- Closes the front end of a sampler's arm, at a height where hands reach past it.
- The arm is a powder-coated aluminium tube, 20 × 40 mm outside with 2 mm walls and 2 mm outer corners, sawn square.
- Inside the tube a bearing block begins 1.5 mm from the sawn end. The cap must not touch it.
- No working load, only knocks from hands. It isn't removed in service.
- Acid drips and wiping with a damp cloth.
- The arm's end may grow by 5 mm at most.
- 200 a year, with no money for a mould.

With no load and no need to come off, the cap can simply be bonded on, which keeps screws out of a 2 mm wall. ABS bonds well, stands wiping and needs no paint. It is milled from sheet.

The outline copies the tube, 20 × 40 mm with 2 mm corners, so the joint is flush. It is 4 mm thick, within the 5 mm allowed, and its front edge is rounded to 1 mm for passing hands.

Something has to centre it while the adhesive sets. A spigot of 15.6 × 35.6 mm enters the 16 × 36 mm opening with 0.2 mm all round. It is only 0.7 mm high: the bearing block starts at 1.5 mm, so 0.8 mm stays free. The tube's end face, 2 mm wide all round, carries the bond.

CAD program (OpenSCAD, mm):

```openscad
// End cap. Closes the arm; it is bonded on, located by a low spigot

$fn = 96;

ARM_W = 20;
ARM_H = 40;
ARM_WALL = 2;
END_CAP_T = 4;
PLUG_W = ARM_W - 2 * ARM_WALL - 0.4;
PLUG_H = ARM_H - 2 * ARM_WALL - 0.4;
CAP_SPIGOT = 0.7;
EDGE_R = 1;
PLUG_R = 1;
eps = 0.01;

// A centred rectangle with corners of radius r, extruded up from z = 0.
module pad(w, h, depth, r) {
    linear_extrude(depth)
        offset(r = r)
            square([w - 2 * r, h - 2 * r], center = true);
}

// A round post whose top edge has a fillet of radius f.
module filleted_post(r, depth, f) {
    rotate_extrude()
        polygon(concat(
            [[0, 0], [r, 0]],
            [for (i = [0 : 24])
                let (a = i * 90 / 24)
                [r - f + f * cos(a), depth - f + f * sin(a)]],
            [[0, depth]]
        ));
}

// A pad with a fillet of radius f around its top face.
module filleted_pad(w, h, depth, r, f) {
    hull()
        for (x = [-1, 1], y = [-1, 1])
            translate([x * (w / 2 - r), y * (h / 2 - r), 0])
                filleted_post(r, depth, f);
}

// Puts a profile's (x, y) on (x, z) at y; it extrudes toward the front.
module along_y(y) {
    translate([0, y, 0])
        rotate([90, 0, 0])
            children();
}

union() {
    along_y(0)
        filleted_pad(ARM_W, ARM_H, END_CAP_T, ARM_WALL, EDGE_R);
    along_y(CAP_SPIGOT)
        pad(PLUG_W, PLUG_H, CAP_SPIGOT + eps, PLUG_R);
}
```
